Wrapped dosimeters, 19 mm wide, are picked off a belt by a two-jaw pneumatic gripper. Its bare jaws are too far apart and too short. Each needs an extension that touches the pack. Datum: the gripper's middle plane and the jaws' lower ends, with the jaws open.

- Jaw: inner face 13 mm and outer face 21 mm from the middle plane; 10 mm wide.
- Threads in the outer face: two M4, at 5.5 and 14.5 mm above the jaw's end.
- Gripper's guide, under which the extensions slide: underside 20 mm above the jaws' ends, out to 25 mm from the middle plane.
- Stroke: 5 mm inward for each jaw. The pack should be held near half stroke.
- Force: 42 N for each jaw, 50 N at most.
- At least 2 mm free on each side of the pack when open.
- Wrapping must not tear.
- 2,400 a year, the same part on both sides.

Half stroke is 2.5 mm, so the open contact face must stand 19/2 + 2.5 = 12 mm from the middle plane. That gives 2.5 mm free beside the pack and sets the face 1 mm inside the jaw.

The finger is an L-shaped profile, 12 mm wide, milled from 6061-T6 and anodised black. The jaw sits in its step, which locates it in height; a 4 mm relief hole clears the jaw's corner. The tip reaches 13 mm below the jaw, with a 3 mm radius under its flat to spare the wrapping. The flat's other edges, down both sides and along the top, could cut the wrapping if they were left sharp. They are rounded to 1 mm, and the sides' rounding is carried on round the tip, to 6 mm behind the flat; that leaves a flat 10 mm wide and 9 mm high. The top edge's rounding ends where the jaw begins, so the jaw keeps its whole seat.

Two M4 heads sink into the back over 4.5 mm of metal. The weakest section, across the lower screw hole, has a modulus of about 85 mm³. Even 50 N at the very tip gives 50 × 18.5 / 85 = 11 MPa, which is little for this alloy.

The part in build123d (millimetres):

```python
"""Gripper finger, drawn with the jaws open: y is measured from the gripper's middle plane, and the jaws' lower ends lie at z = 94."""

import math
from collections import namedtuple
from functools import cache
from build123d import *

Holes = namedtuple("Holes", "name kind d depth into at")  # kind: drill, flat, ream, sink, tap (blind) or tap through
LEAD_IN = 0.5
PITCH = {3: 0.5, 4: 0.7, 5: 0.8, 6: 1}  # ISO 261 coarse
CLEAR = {3: 3.4, 4: 4.5, 5: 5.5, 6: 6.6, 8: 9}  # ISO 273 medium
SINK = {3: 6.8, 4: 9.1, 5: 11.3, 6: 13.5}  # for ISO 10642 heads
DRILL_POINT = 0.3  # length of a 118 degree point, in diameters
JAW, JAW_GAP, JAW_STROKE, JAW_SCREWS_Z = (10, 8, 94), 26, 5, (99.5, 108.5)  # jaw: wide, thick, tip
FINGER_BACK, FINGER_STEP = 31, (JAW_GAP / 2 + JAW[1], JAW[2])  # y, and (y, z)
PACK_WIDE, FINGER_TIP_R = 19, 3  # a wrapped dosimeter, gripped at half the jaws' stroke
FINGER_PLAN = [(FINGER_BACK - 1, 112.5, 1), (13, 112.5, 1), ((PACK_WIDE + JAW_STROKE) / 2 + FINGER_TIP_R, 84, FINGER_TIP_R), (FINGER_BACK - 2, 92, 2)]
FINGER_WIDE, FINGER_SEAT, FINGER_RELIEF = 12, 25.5, 4
FINGER_EDGE, FINGER_EDGE_END = 1, 18  # radius of the edges that touch the wrapping, and the y at which it ends under the finger
FINGER_HOLES = Holes("jaw", "drill", CLEAR[4], FINGER_SEAT - FINGER_STEP[0], (0, -1, 0), [(0, FINGER_SEAT, z) for z in JAW_SCREWS_Z])
FINGER_BORES = Holes("jaw", "flat", 7.5, FINGER_BACK - FINGER_SEAT, (0, -1, 0), [(0, FINGER_BACK, z) for z in JAW_SCREWS_Z])


def tangents(circles):
    """For each circle of an outline: the points where the outline meets it, is half way round it and leaves it."""
    ways = [math.atan2(b[1] - a[1], b[0] - a[0]) - math.acos((a[2] - b[2]) / math.dist(a[:2], b[:2]))
            for a, b in zip(circles, circles[1:] + circles[:1])]
    arcs = []
    for (x, y, r), come, go in zip(circles, ways[-1:] + ways, ways):
        turn = (go - come) % math.tau if r > 0 else -((come - go) % math.tau)
        arcs.append([(x + r * math.cos(a), y + r * math.sin(a)) for a in (come, come + turn / 2, go)])
    return arcs


def outline(circles, z=0, inset=0):
    """A sketch at height z: arcs of the circles, joined by their tangents."""
    arcs = tangents([(x, y, r - inset) for x, y, r in circles])
    with BuildSketch(Plane.XY.offset(z)) as sketch:
        with BuildLine():
            for arc, following in zip(arcs, arcs[1:] + arcs[:1]):
                ThreePointArc(*arc)
                Line(arc[2], following[0])
        make_face()
    return sketch.sketch


def half_section(points, x=0):
    """A sketch to revolve, from (r, z) points about an upright axis at x."""
    with BuildSketch(Plane.XZ) as sketch:
        with BuildLine():
            Polyline(*[(x + r, z) for r, z in points], close=True)
        make_face()
    return sketch.sketch


def pilot_depth(holes):
    """A blind thread is drilled three pitches deeper than it is tapped."""
    return holes.depth + 3 * PITCH[holes.d]


def reamer_drill(d):
    return round(d - 0.2, 1)


def sink_mouth(holes):
    return next(mouth for size, mouth in SINK.items() if CLEAR[size] == holes.d)


def drill(*patterns):
    """Cuts the hole patterns out of the part that is being built."""
    for holes in patterns:
        r, deep = holes.d / 2, holes.depth
        wall = [(r, 0), (r, deep), (0, deep)]
        if holes.kind == "tap":
            core = holes.d - PITCH[holes.d]
            wall[2:] = [(core / 2, deep), (core / 2, pilot_depth(holes)), (0, pilot_depth(holes) + DRILL_POINT * core)]
        elif holes.kind == "ream":
            core = reamer_drill(holes.d)
            wall = [(r + LEAD_IN, 0), (r, LEAD_IN), (r, deep), (core / 2, deep), (core / 2, deep + 1), (0, deep + 1 + DRILL_POINT * core)]
        elif holes.kind == "sink":
            wall[:1] = [(sink_mouth(holes) / 2, 0), (r, sink_mouth(holes) / 2 - r)]
        tool = Solid.revolve(half_section([(0, 0), *wall]).face(), 360, Axis.Z)
        add([Plane(origin=at, z_dir=holes.into).location * tool for at in holes.at], mode=Mode.SUBTRACT)


@cache
def make_gripper_finger():
    with BuildPart() as finger:
        with BuildSketch(Plane.YZ):
            add(outline(FINGER_PLAN))
            with Locations(FINGER_STEP):  # the jaw sits in this step; the hole clears its corner
                Rectangle(30, 30, align=(Align.MAX, Align.MIN), mode=Mode.SUBTRACT)
                Circle(FINGER_RELIEF / 2, mode=Mode.SUBTRACT)
        extrude(amount=FINGER_WIDE / 2, both=True)
        whole, behind = finger.part, Plane.ZX.offset(FINGER_EDGE_END)
        split(bisect_by=behind, keep=Keep.BOTTOM)  # the tip is rounded by itself, or the fillet would run on round the whole outline
        contact = finger.faces().sort_by(Axis.Y)[0]
        fillet(contact.edges().sort_by(Axis.Z)[1:], FINGER_EDGE)  # all but the lowest, where the tip's own radius begins
        split(whole, bisect_by=behind, keep=Keep.TOP, mode=Mode.ADD)
        drill(FINGER_BORES, FINGER_HOLES)
    return finger.part


result = make_gripper_finger()
```
